- Turns inside a powered hip or knee joint and links motor, reducer and brake.
- Positions in mm along the axis, from the near face of the first bearing:
  - reducer input, 12 bore, keyed 4 × 4: −27.6 to −6
  - first bearing, 15 bore: 0 to 7
  - motor magnets, 20 bore: 19 to 34
  - second bearing, 15 bore: 45.5 to 52.5
  - brake hub, 12 bore, keyed 4 × 4: 57 to 73
  - code disc, 10 bore: near face at 82, which sets its 0.6 mm sensor gap
- A 3 mm rod runs through the centre at a hundredth of the speed, in a 5 mm bush at 82 to 86.
- The second bearing locates the shaft; a spring pushes the first toward it with 40 N.
- 3,000 rpm; 2.1 Nm from the motor, 2.2 Nm from the brake.
- 200 a year.

Everything on this shaft must run true to the two bearings, so it is one piece of C45, turned in two chuckings.

The diameters step down from a 24 mm collar toward both ends, so each part slides on from its own end. The collar stops the magnets. Shoulders of 18.6 mm stop both bearings, and a circlip groove beyond the second one fixes it. A last shoulder at 82 sets the code disc's gap.

The bearing seats are 15.01 mm for a light press. The other seats are 0.04 mm under size for retaining compound, while keys carry the torque at reducer and brake.

A 5 mm bore lets the slow rod through; at 111 mm long it is drilled from both ends. It leaves only 1 mm under the keyways. Counting just the full ring left there, 7 mm outside and 5 inside, 2.2 Nm gives about 44 MPa of shear, well within C45.

The part in CadQuery (millimetres):

```python
"""Rotor shaft, along z; the near face of the first bearing, the brief's zero, lies at z = 66."""

import cadquery as cq

STACK_IN = 85
ROTOR_BEARINGS = (66, 111.5)
KEY_ZS = (51, 131)
KEY_L = 12
ROTOR_BEARING_W = 7
CIRCLIP_GROOVE = (14.3, 1.1)
RETAINER_Z = ROTOR_BEARINGS[1] + ROTOR_BEARING_W
CODE_DISC_Z = 148
ROTOR_SHAFT = [(2.5, 42), (5.5, 42), (5.98, 42.5), (5.98, 60), (7, 60), (7.505, 60.5), (7.505, ROTOR_BEARINGS[0] + ROTOR_BEARING_W), (9.3, ROTOR_BEARINGS[0] + ROTOR_BEARING_W), (9.3, 81), (12, 81), (12, STACK_IN), (9.98, STACK_IN), (9.98, 100), (9.3, 101), (9.3, ROTOR_BEARINGS[1]), (7.505, ROTOR_BEARINGS[1]), (7.505, 120.5), (7, 121), (5.98, 121), (5.98, CODE_DISC_Z - 0.2), (5.8, CODE_DISC_Z), (4.98, CODE_DISC_Z), (4.98, 152.5), (4.5, 153), (2.5, 153)]


def make_ring(outer, inner, z0, z1):
    return cq.Workplane("XY", origin=(0, 0, z0)).circle(outer / 2).circle(inner / 2).extrude(z1 - z0)


shaft = cq.Workplane("XZ").polyline(ROTOR_SHAFT).close().revolve(360, (0, 0, 0), (0, 1, 0))
shaft = shaft.cut(make_ring(16, CIRCLIP_GROOVE[0], RETAINER_Z, RETAINER_Z + CIRCLIP_GROOVE[1]))  # DIN 471 groove

# DIN 6885 keyways, 4 x 4
keyways = (
    cq.Workplane("YZ", origin=(3.5, 0, 0))
    .pushPoints([(0, z) for z in KEY_ZS])
    .slot2D(KEY_L, 4, 90)
    .extrude(4)
)

result = shaft.cut(keyways)
```
